Please draw the strain relief for the wiring at the rear of a robot joint. It stands over a round circuit board on three posts, M2.5 and 6 mm high, on a 46 mm circle at 60°, 180° and 300°. Datum is the joint's axis on the board's face.

The outgoing harness, 3.4 mm thick, leaves its plug at x = 11.5, y = 0, runs inward 2.9 mm above the board and bends away down the middle of the joint. It is to be tied at x = 9.8 with a 2.5 mm cable tie, over a self-adhesive EPDM pad, 1.8 mm thick, between harness and relief; expect tugs of 20 N. The incoming plug and socket cover x = −11.5 to −3 and y = 7.7 to 16.3, and must stay open from above so that they can be unplugged with the relief in place. Yearly need: 6,000.

A full disc would be the simplest relief, but it would bury the incoming plug. I keep only what the posts and the tie need: a 16 mm hub, three arms 7.4 mm wide and a short tongue. The hub passes the plug's socket by 0.3 mm in plan, and the nearest arms stay further off.

The tongue points along the outgoing harness and is as wide as it, 3.4 mm, so the tie wraps both snugly, with the pad squeezed into the 6 − 2.9 − 1.7 = 1.4 mm between them. It ends at x = 12.75, past the tie's far edge. A 20 N tug across the plate bends it over 1.8 mm from the hub: 20 × 1.8 / (3.4 × 1.5² / 6) = 28 MPa. A tug along the harness, whose middle lies 6 + 0.75 − 2.9 = 3.85 mm below the plate's, bends it more: 20 × 3.85 / (3.4 × 1.5² / 6) = 60 MPa, still low for 5052-H32, which yields at about 190 MPa.

At 6,000 a year the flat outline is stamped from 1.5 mm strip in one piece, with no bends. Inner corners have 0.7 mm radii. The post holes are 2.7 mm, and the hub has an 11 mm hole.

The model, in FreeCAD:

```python
"""Large cable plate; z = 0 is its underside, 6 mm above the board's face."""

import math
import FreeCAD as App
import Part
from FreeCAD import Vector

CLEAR = {2: 2.2, 2.5: 2.7, 3: 3.4, 4: 4.5}  # clearance holes by thread
POST_CIRCLE = 46
POST_ANGLE = 60
BUS_OUT = (18, 0)
HARNESS_D = 3.4
CABLE_PLATE = 1.5
CABLE_HUB = 16
CABLE_ARM = 7.4
PLATE_HOLE = 11
TIE_WIDTH = 2.5
TIE_AT = (9.8, BUS_OUT[1])


def polar(r, angle):
    return Vector(r * math.cos(math.radians(angle)), r * math.sin(math.radians(angle)), 0)


def pattern(circle, count, start=0):
    return [polar(circle / 2, start + 360 * k / count) for k in range(count)]


def post_holes():
    return pattern(POST_CIRCLE, 3, POST_ANGLE)


def arm(end, width):
    """An arm from the hub's centre, with a round end about the given point."""
    along = Vector(end).normalize() * (width / 2)
    side = Vector(-along.y, along.x, 0)
    outline = Part.Wire([
        Part.LineSegment(-side, end - side).toShape(),
        Part.Arc(end - side, end + along, end + side).toShape(),
        Part.LineSegment(end + side, side).toShape(),
        Part.LineSegment(side, -side).toShape(),
    ])
    return Part.Face(outline).extrude(Vector(0, 0, CABLE_PLATE))


def cable_plate():
    """Three arms to the posts, which leave the incoming plug free, and a tongue to which the outgoing harness is tied."""
    hub = Part.makeCylinder(CABLE_HUB / 2, CABLE_PLATE)
    arms = [arm(post_at, CABLE_ARM) for post_at in post_holes()]
    tongue = arm(Vector(TIE_AT[0] + TIE_WIDTH / 2, 0, 0), HARNESS_D)
    plate = hub.multiFuse(arms + [tongue]).removeSplitter()

    # upright edges where the arms and the tongue leave the hub
    corners = [
        e for e in plate.Edges
        if abs(e.CenterOfMass.z - CABLE_PLATE / 2) < 0.01
        and abs(math.hypot(e.CenterOfMass.x, e.CenterOfMass.y) - CABLE_HUB / 2) < 0.01
    ]
    plate = plate.makeFillet(0.7, corners)

    holes = [Part.makeCylinder(PLATE_HOLE / 2, CABLE_PLATE + 2, Vector(0, 0, -1))]
    for post_at in post_holes():
        holes.append(Part.makeCylinder(CLEAR[2.5] / 2, CABLE_PLATE + 2, post_at - Vector(0, 0, 1)))
    return plate.cut(holes)


result = cable_plate()
Part.show(result)
```
